Design the door of a 762 × 1727 indoor wall cabinet, carrying 7 kg of controls; 600 yearly. Positions are x/y from the hinge edge (at the left from outside, 20 inside the cabinet's side) at mid-height.

The pin lies 14 in; hinge leaves seat 6 behind it, the cabinet's front 30. Hinges: M6 at x 22, ±13 about y ±307, ±746; the lowest also takes the door's earth wire, inside. Lock (22, upright flats 20 apart): 685/0. M6 rod guides: 685/±800. 22 mm devices: 601/334, 601/273, 155/-68; first and last keyed upward, 3 wide to 12.5. Meter 68, M3 on 64 square: 155/52. Lamps 31×27: 623/728, 567/728.

M5 studs: 292×250 about 281/-537; 201/230, 98/230, 201/150, 98/150, 186/300, 614/-364, 528/-364, 614/-602, 528/-602, 361/-826. M4 studs: 184×260 about 192/617; 435/468, 349/512; 574/645, 574/500, 320/378, 50/300, 70/-50, 133/-342, 423/-348, 294/-338, 66/-180. M3 standoffs: 62×66 about 134/274; about 192/601, ±64 by -108, 10, 128, and 0/-114.

A folded pan of 1.5 mm DC01 gives a flat front and stiff edges from one laser-cut blank. It is 742 × 1727 and 24 deep, which fills the space between the hinge leaves' seat and the cabinet's front.

The hinge edge can't have the full rim. Its corner would lie 14 across and 30 behind the pin, a radius of 33 mm, and would strike the cabinet's front at 30. I cut that rim to 20 deep: the radius falls to 29.5 and the door swings clear. The end rims slope down to meet it.

The 22 mm devices get 22.5 holes, two of them with 3.35 mm notches against turning. The lock's hole has flats 20.35 apart. Apart from those for the hinges and the meter, the small holes take self-clinching studs and standoffs, so no screw heads show outside. Corners have bend reliefs, each long fold has a 2 mm drain, and the cut rims are broken by 0.3 before powder coating. Inside, the sheet round the lowest hinge hole, 22/-759, is masked, so that the earth wire's toothed washer meets bare steel.

The model, in CadQuery:

```python
"""Door. The hinge edge is at x = 0 and the door lies toward -x, so the brief's x stand here with a minus.
z = 0 is the inner face; the rims rise toward +z, to the cabinet."""

import cadquery as cq

HEIGHT = 1727
SHEET = 1.5  # 16 gauge, bent at a radius of one thickness
BEND = 2 * SHEET
BEND_RELIEF = BEND + 0.5  # where a flange ends
EDGE_BREAK = 0.3  # brushed onto the cut edges that hands and cables meet
HINGE_Y = (746, 307, -307, -746)
HINGE_PITCH = 26
LEAF_STUD = 8
DOOR_W, DOOR_DEEP, DOOR_HINGE_DEEP, DOOR_OVERHANG = 742, 24, 20, 14
DOOR_DRAIN = 2
LATCH = (-685, 0)
GUIDE_Y = 800
DEVICE_HOLE = 22.5
DEVICE_KEY, KEY_PLAY = (3, 12.5), 0.35  # its key's width and reach, for the notch of IEC 60947-5-1
LOCK_FLATS = 20  # quarter-turn lock in a double-D hole
LAMPS, LAMP_BODY = [(-623, 728), (-567, 728)], (31, 27)
TEST_SWITCH, BLANK, SELECTOR = (-601, 334), (-601, 273), (-155, -68)
METER, METER_D, METER_PITCH = (-155, 52), 68, 64
CLOCK = (-392, 490)
CLOCK_PITCH = 86
CLOCK_STUDS = [(-CLOCK_PITCH / 2, -22), (CLOCK_PITCH / 2, 22)]
TIMER = (-134, 274)
TIMER_PITCH = (62, 66)
CONTROL = (-192, 617)
CONTROL_SIZE = (202, 278)
CONTROL_PITCH = (CONTROL_SIZE[0] - 18, CONTROL_SIZE[1] - 18)
BOARD_SHIFT = -16
BOARD_HOLES = [(x, y) for y in (-108, 10, 128) for x in (-64, 64)] + [(0, -114)]
SPARE_STUDS = [(-201, 230), (-98, 230), (-201, 150), (-98, 150), (-186, 300),
               (-614, -364), (-528, -364), (-614, -602), (-528, -602), (-361, -826)]
TIE_MOUNTS = [(-574, 645, 180), (-574, 500, 180), (-320, 378, 90), (-50, 300, 180), (-70, -50, 0),
              (-133, -342, 120), (-423, -348, 90), (-294, -338, 90), (-66, -180, 10)]  # x, y, the way the saddle points
PANEL = (-281, -537)
PANEL_STUDS = [(x, y) for x in (-146, 146) for y in (-125, 125)]


def folded(plane, start, end, start_top, end_top, reach):
    """A sheet with a flange folded up at each end, extruded by reach both ways."""
    return (
        plane.moveTo(start, start_top)
        .lineTo(start, BEND - SHEET)
        .tangentArcPoint((start + BEND, -SHEET), relative=False)
        .lineTo(end - BEND, -SHEET)
        .tangentArcPoint((end, BEND - SHEET), relative=False)
        .lineTo(end, end_top)
        .lineTo(end - SHEET, end_top)
        .lineTo(end - SHEET, SHEET)
        .tangentArcPoint((end - BEND, 0), relative=False)
        .lineTo(start + BEND, 0)
        .tangentArcPoint((start + SHEET, SHEET), relative=False)
        .lineTo(start + SHEET, start_top)
        .close()
        .extrude(reach, both=True)
    )


def circles(centres, d):
    """Punches of diameter d."""
    return cq.Workplane("XY").pushPoints(centres).circle(d / 2).extrude(THROUGH, both=True)


def pads(centres, width, height):
    """Rectangular punches."""
    return cq.Workplane("XY").pushPoints(centres).rect(width, height).extrude(THROUGH, both=True)


def corners(across, along, about=(0, 0)):
    return [(about[0] + i * across / 2, about[1] + j * along / 2) for i in (-1, 1) for j in (-1, 1)]


def shifted(points, by):
    return [(x + by[0], y + by[1]) for x, y in points]


THROUGH = 2 * SHEET
HINGE_BOLT_Y = [y + s * HINGE_PITCH / 2 for y in HINGE_Y for s in (1, -1)]
DOOR_STUDS_M5 = shifted(PANEL_STUDS, PANEL) + SPARE_STUDS
DOOR_STUDS_M4 = corners(*CONTROL_PITCH, CONTROL) + shifted(CLOCK_STUDS, CLOCK) + [m[:2] for m in TIE_MOUNTS]
BOARD = (CONTROL[0], CONTROL[1] + BOARD_SHIFT)


def double_d(centre, d, flats):
    return circles([centre], d).intersect(pads([centre], flats, 2 * d))


def device_keys(centres, play=0):
    """The keys that keep 22 mm devices from turning; with play, their notches."""
    wide, reach = (size + play for size in DEVICE_KEY)
    return pads(shifted(centres, (0, reach / 2)), wide, reach)


rim, low, half = DOOR_DEEP - SHEET, DOOR_HINGE_DEEP - SHEET, HEIGHT / 2

door = folded(cq.Workplane("XZ"), -DOOR_W, 0, rim, low, half - BEND_RELIEF)
door = door.union(
    folded(cq.Workplane("YZ", origin=(-DOOR_W / 2, 0, 0)), -half, half, rim, rim, DOOR_W / 2 - BEND_RELIEF)
)
door = door.cut(
    cq.Workplane("XZ")
    .polyline([(0, low), (-DOOR_OVERHANG, low), (-2 * DOOR_OVERHANG, rim), (0, rim)])
    .close()
    .extrude(HEIGHT, both=True)
)  # swings clear of the cabinet
door = door.cut(
    cq.Workplane("XY", origin=(0, 0, -SHEET))
    .pushPoints([(0, 0), (-DOOR_W, 0)])
    .box(2 * BEND_RELIEF, DOOR_DRAIN, 2 * BEND_RELIEF)
)  # a drain in each long fold

# Both edges of the sheet's cut outline: all but the edges across the sheet and the lines along the folds
not_rim = (SHEET, half - BEND_RELIEF - DOOR_DRAIN / 2, DOOR_W - 2 * BEND_RELIEF)
door = (
    door.edges()
    .filter(lambda edge: all(abs(edge.Length() - length) > 0.001 for length in not_rim))
    .chamfer(EDGE_BREAK)
)

door = (
    door.cut(circles([(-DOOR_OVERHANG - LEAF_STUD, y) for y in HINGE_BOLT_Y], 7))
    .cut(double_d(LATCH, DEVICE_HOLE, LOCK_FLATS + KEY_PLAY))
    .cut(circles([TEST_SWITCH, BLANK, SELECTOR], DEVICE_HOLE))
    .cut(device_keys([TEST_SWITCH, SELECTOR], KEY_PLAY))
    .cut(circles([METER], METER_D + 1))
    .cut(circles(corners(METER_PITCH, METER_PITCH, METER), 3.4))
    .cut(pads(LAMPS, LAMP_BODY[0] + 0.2, LAMP_BODY[1] + 0.2))
    .cut(circles([(LATCH[0], s * GUIDE_Y) for s in (1, -1)], 6))  # self-clinching studs and standoffs
    .cut(circles(DOOR_STUDS_M5, 5))
    .cut(circles(DOOR_STUDS_M4, 4))
    .cut(circles(shifted(BOARD_HOLES, BOARD) + corners(*TIMER_PITCH, TIMER), 4.2))
)

result = door
```
